Each wheel drive of a small robot hangs under a slotted beam. This part joins the drive's two halves and carries them. Four per robot, 1,200 a year.

Datum: the gearbox's face, x outward along the wheel axle; heights are above the axle.

- Beam: underside at 42 mm, ending at x 75, 60 mm wide. Three 6.2 mm slots run along x at y 0 and ±20, for M5 nuts that reach 4.7 mm deep. A 4.1 mm hole for a 4 mm dowel is at (30, 10).
- Motor plate: x 0 to 10, 60 mm wide, flat top at 37 mm, M4 threads at (5, ±13).
- Bearing block: x 51 to 75, 60 mm wide, top at 37 mm, M4 threads at (57, ±13) and (69, ±13).
- Stock screws for the beam: M5 × 12 with a 1.2 mm washer.
- Wheel at x 121: 200 N up, and 120 N sideways at the floor, 76 mm below the axle.

Gearbox and bearings must stay in line.

Alignment decides this part. One milled 6061 plate, 75 × 60 × 6 mm, carries both halves, and two steps 1 mm deep in its underside locate them in height and along x, and keep them square: one 10 mm long for the motor plate, one 24 mm long for the block. The 5 mm left above each step fills the gap between their tops and the beam.

A 6.1 mm tongue along the top enters the beam's middle slot and squares the unit. The dowel at (30, 10) fixes it lengthwise.

Six M4 screws are countersunk from above, so the top lies flat on the beam. The steps are open at both sides, so across the beam only these screws' heads centre the two halves. Line up the flanks of motor plate and block, both 60 mm wide, with a straightedge while tightening them. Four M5 screws at x 20 and 41 go up into the outer slots; through 6 mm of plate they reach 4.8 mm, just past the nut. The wheel tips the unit about the beam's end with 200 × 46 + 120 × 118 = 23 N m. Even if only the two screws at x 41 held, they would share 0.69 kN.

The model, in OpenSCAD:

```openscad
// Mount plate. Ties the motor plate and the bearing block together under the beam; its top is z = 0.

$fn = 96;
eps = 0.01;

SIDES = [1, -1];
CLEARANCE_M4 = 4.5;
CLEARANCE_M5 = 5.5;
SINK = 2.24;  // ISO 10642 head over thread
CELL = 20;
// fits slot 6 and squares a plate to its profile
TONGUE_W = 6.1;
TONGUE_H = 1.4;
TONGUE_BEVEL = 0.3;
DOWEL_D = 4;
FRAME_W = 530;
BEAM_W = 3 * CELL;
GEAR_FACE = 190;
MOTOR_PLATE_T = 10;
BLOCK_T = 24;
MOUNT_T = 6;
MOUNT_STEP = 1;
MOUNT_L = FRAME_W / 2 - GEAR_FACE;
MOUNT_SLOT_SCREWS = [20, 41];  // from the gearbox's face
MOUNT_SCREW_X = 13;
MOUNT_DOWEL = [30, CELL / 2];  // between two slots
// of screws in their seats
PLATE_ROWS = [MOTOR_PLATE_T / 2];
BLOCK_ROWS = [BLOCK_T / 4, 3 * BLOCK_T / 4];

MOUNT_SCREWS = [
    for (x = concat(PLATE_ROWS, [for (row = BLOCK_ROWS) MOUNT_L - row]), side = SIDES)
        [x, side * MOUNT_SCREW_X]
];
MOUNT_SLOTS = [for (x = MOUNT_SLOT_SCREWS, side = SIDES) [x, side * CELL]];

// A rib along x on z = 0 that enters a profile's slot.
module tongue(start, end) {
    translate([start, 0, 0])
        rotate([90, 0, 90])
            linear_extrude(end - start)
                polygon([
                    [-TONGUE_W / 2, -eps],
                    [TONGUE_W / 2, -eps],
                    [TONGUE_W / 2, TONGUE_H - TONGUE_BEVEL],
                    [TONGUE_W / 2 - TONGUE_BEVEL, TONGUE_H],
                    [-TONGUE_W / 2 + TONGUE_BEVEL, TONGUE_H],
                    [-TONGUE_W / 2, TONGUE_H - TONGUE_BEVEL]
                ]);
}

module hole(d) {
    translate([0, 0, -MOUNT_T - eps])
        cylinder(d = d, h = MOUNT_T + 2 * eps);
}

module countersunk_hole(d, head_d) {
    hole(d);
    // 90 degree head
    translate([0, 0, -head_d / 2])
        cylinder(r1 = 0, r2 = head_d / 2 + eps, h = head_d / 2 + eps);
}

module plate() {
    difference() {
        translate([0, -BEAM_W / 2, -MOUNT_T])
            cube([MOUNT_L, BEAM_W, MOUNT_T]);

        for (span = [[-eps, MOTOR_PLATE_T], [MOUNT_L - BLOCK_T, MOUNT_L + eps]])
            translate([span[0], -BEAM_W / 2 - eps, -MOUNT_T - eps])
                cube([span[1] - span[0], BEAM_W + 2 * eps, MOUNT_STEP + eps]);

        for (p = MOUNT_SCREWS)
            translate(p) countersunk_hole(CLEARANCE_M4, SINK * 4);
        for (p = MOUNT_SLOTS)
            translate(p) hole(CLEARANCE_M5);
        translate(MOUNT_DOWEL) hole(DOWEL_D);
    }
    tongue(0, MOUNT_L);
}

plate();
```
